The nose camera of a robotic mower needs a housing that holds it, carries its cover glass and fills a notch in the painted shell.

Datum: the centre of the camera's mounting face, with the lens axis pointing forward. The camera body is 27 x 22 x 8 mm behind that face. Its lens is 14 mm across and 9 mm long, with M2.5 threads 11 mm to each side.

Two chassis posts end 2 mm above the axis, 17.5 mm to each side and 14 mm behind; screws reach them from below. The chassis wall starts 1 mm behind the face; a notch in it, 33 mm wide, lets the camera through. From 2 mm above the axis the shell's notch is 48 mm wide at 21 mm behind, and widens to 82 mm at 23 mm ahead. These widths hold 42 mm above the axis; downward the notch's walls close in by 1 degree. The shell's lower edge lies 3 mm above the axis, and its front beside the notch 8.3 mm ahead.

A pushed bumper comes to 17 mm ahead. Its top slopes up to 22 mm below the axis at the face.

The camera is waterproof itself. The glass is 1 mm thick. Sun and rain; 60,000 a year.

The pod is seen and stands in the sun, so it is moulded in ASA. It has to clear a moving bumper and still give a wide view.

Its front stands 16 mm ahead of the camera, just behind the pushed bumper. The face is a rounded hexagon, about 72 mm wide and 46 mm high. A bevel leads to a ledge for the glass, and behind it the well narrows to a 2.5 mm wall that carries the camera. The glass stands 4.5 mm ahead of the lens, and the well is about 54 mm wide at lens height, so its edges stay out of a wide view.

Behind the face, a hood runs back into the shell's notch. Their drafts run opposite ways, so the clearance is only 0.35 mm at the shell's lower edge, and grows to 1.2 mm at the hood's top. The face laps over the shell's front with 0.2 mm between them. Two posts under it take screws from below, so none show. Nine short slots, side by side, pierce its top.

The room for the camera is open behind and below. A core forms it, while one slide forms the face and well.

The part in FreeCAD (millimetres):

```python
"""Camera pod. Z is up and the nose points to -y; the centre of the camera's mounting face lies at (0, -507, 168)."""

import math
import FreeCAD as App
import Part
from FreeCAD import Vector

THIN = 2.5
PILOT = {2.9: 2.3, 3.5: 2.8, 4.2: 3.3}  # cored holes for thread-forming screws
BOSS = {2.9: 6, 3.5: 7, 4.2: 8.4}
LIP_Z = 171
POD_NOTCH = [(41, -530, 0), (24, -486, 8)]
POD_FACE = [(21, 148, 6), (37, 176, 5), (22, 194, 7)]  # x, z, radius
POD_FRONT, POD_BACK, POD_MID, LENS_Z = -523, -507, 176, 168
POD_BEVEL, GLASS_INSET = 2.5, 3.6
POD_SKIRT = [(POD_BACK, LIP_Z - 1), (POD_BACK + 2, POD_MID), (-493, POD_MID), (-487.4, 195)]  # y, z of the hood's lower edge, in the shell's notch
POD_POSTS, POD_LEAN, CAMERA_SCREW = (17.5, -493, 170), 0.6, 11

XY = App.Placement()
XZ = App.Placement(Vector(), App.Rotation(Vector(1, 0, 0), 90))  # normal -y
YZ = App.Placement(Vector(), App.Rotation(Vector(1, 1, 1), 120))  # normal +x


def tan(degrees):
    return math.tan(math.radians(degrees))


def both(half):
    """A left half and its mirror image, as one outline."""
    return [*half, *((-x, *rest) for x, *rest in reversed(half) if x)]


def rect(x0, x1, y0, y1, r=0):
    return [(x0, y0, r), (x1, y0, r), (x1, y1, r), (x0, y1, r)]


def centred(w, h, r=0, x=0, y=0):
    return rect(x - w / 2, x + w / 2, y - h / 2, y + h / 2, r)


def outline(corners, inset=0, level=0, plane=XY):
    """A closed wire through corners (u, v, radius), moved inward by inset."""
    points = [Vector(c[0], c[1], level) for c in corners]
    sense = math.copysign(1, sum(a.x * b.y - a.y * b.x for a, b in zip(points, points[1:] + points[:1])))
    arcs = []
    for k, (corner, c) in enumerate(zip(points, corners)):
        a = (corner - points[k - 1]).normalize()
        b = (points[(k + 1) % len(points)] - corner).normalize()
        turn = math.atan2(a.cross(b).z, a.dot(b))
        point = corner + Vector(-a.y - b.y, a.x + b.x, 0) * (sense * inset / (1 + a.dot(b)))
        if len(c) > 2 and c[2]:
            r = max(c[2] - inset * sense * math.copysign(1, turn), 0.25)
            reach = r * math.tan(abs(turn) / 2)
            middle = point + (b - a).normalize() * (r * (1 / math.cos(turn / 2) - 1))
            arc = [point - a * reach, middle, point + b * reach]
        else:
            arc = [point]
        arcs.append([plane.multVec(p) for p in arc])
    edges = []
    for arc, after in zip(arcs, arcs[1:] + arcs[:1]):
        if len(arc) > 1:
            edges.append(Part.Arc(*arc).toShape())
        edges.append(Part.LineSegment(arc[-1], after[0]).toShape())
    return Part.Wire(edges)


def pad(corners, z0, z1, draft=1, inset=0, plane=XY):
    """An outline carried from z0 to z1, narrowing by its draft."""
    foot = outline(corners, inset, z0, plane)
    if not draft:
        return Part.Face(foot).extrude(plane.Rotation.multVec(Vector(0, 0, z1 - z0)))
    return Part.makeLoft([foot, outline(corners, inset + abs(z1 - z0) * tan(draft), z1, plane)], True, True)


def across(corners, reach=300):
    """A side outline (y, z) carried right across the mower."""
    return pad(corners, -reach, reach, 0, 0, YZ)


def peg(x, y, d, z0, z1, draft=0, plane=XY):
    """A round post or hole, d across at z0."""
    foot = plane.multVec(Vector(x, y, z0))
    axis = plane.Rotation.multVec(Vector(0, 0, math.copysign(1, z1 - z0)))
    height = abs(z1 - z0)
    if draft:
        return Part.makeCone(d / 2, d / 2 - height * tan(draft), height, foot, axis)
    return Part.makeCylinder(d / 2, height, foot, axis)


def boss(x, y, size, root, top):
    """A screw boss with its nominal diameter at the top."""
    return peg(x, y, BOSS[size] + 2 * abs(top - root) * tan(0.6), root, top, 0.6)


def pilot(x, y, size, mouth, end):
    """The cored hole for a thread-forming screw."""
    return peg(x, y, PILOT[size] + 0.1, mouth, end, 0.6)


def pod_mouth():
    """The hexagonal well for the glass, and the holes for the camera."""
    face, back = both(POD_FACE), -POD_BACK + THIN
    return [
        pad(face, -POD_FRONT + 0.2, -POD_FRONT - POD_BEVEL, 45, GLASS_INSET - POD_BEVEL - 0.3, XZ),
        pad(face, -POD_FRONT - POD_BEVEL, back, 1, GLASS_INSET + 0.9, XZ),
        peg(0, LENS_Z, 14.4, back, -POD_BACK - 1, plane=XZ),
        *(peg(x, LENS_Z, 2.9, back, -POD_BACK - 1, plane=XZ) for x in (CAMERA_SCREW, -CAMERA_SCREW)),
    ]


def pod_roof(depth):
    return pad(both(POD_FACE), -POD_FRONT, 480, -4, depth, XZ)


def pod_rebate():
    """The pod is cut back to lie in the shell's notch."""
    return pad(rect(-60, 60, -515.5, -470), LIP_Z - 1, 215, 0).cut(pad(both(POD_NOTCH), LIP_Z - 2, 210, 1, 1))


def pod_room():
    """The camera's room under the hood; it is open behind and below."""
    behind = pad(rect(-70, 70, POD_BACK, -450), 130, 215, POD_LEAN, (130 - LENS_Z) * tan(POD_LEAN))
    under = across([(POD_BACK - 2, 130), (POD_BACK - 2, POD_SKIRT[0][1]), *POD_SKIRT, (-440, POD_SKIRT[-1][1]), (-440, 130)])
    (x0, y0, _), (x1, y1, _) = POD_NOTCH
    hood = pad(both([(x0, y0), (x1 + 2, y1 - 5), (x1 + 1, y1 + 10)]), LIP_Z - 2, 210, 1, 3.1)
    return under.fuse(pod_roof(2).common(hood)).common(behind).removeSplitter()


x, y, z = POD_POSTS
pod = pod_roof(0)
pod = pod.cut([pod_rebate(), pod_room()]).removeSplitter()
pod = pod.fuse([boss(side * x, y, 2.9, 195, z) for side in (1, -1)]).removeSplitter()
pod = pod.cut([pilot(side * x, y, 2.9, z, 193.5) for side in (1, -1)] + pod_mouth()).removeSplitter()
pod = pod.cut([pad(centred(1.5, 9, 0.5, 3.2 * k, -501), 191, 200, 0) for k in range(-4, 5)]).removeSplitter()

result = pod
Part.show(result)
```
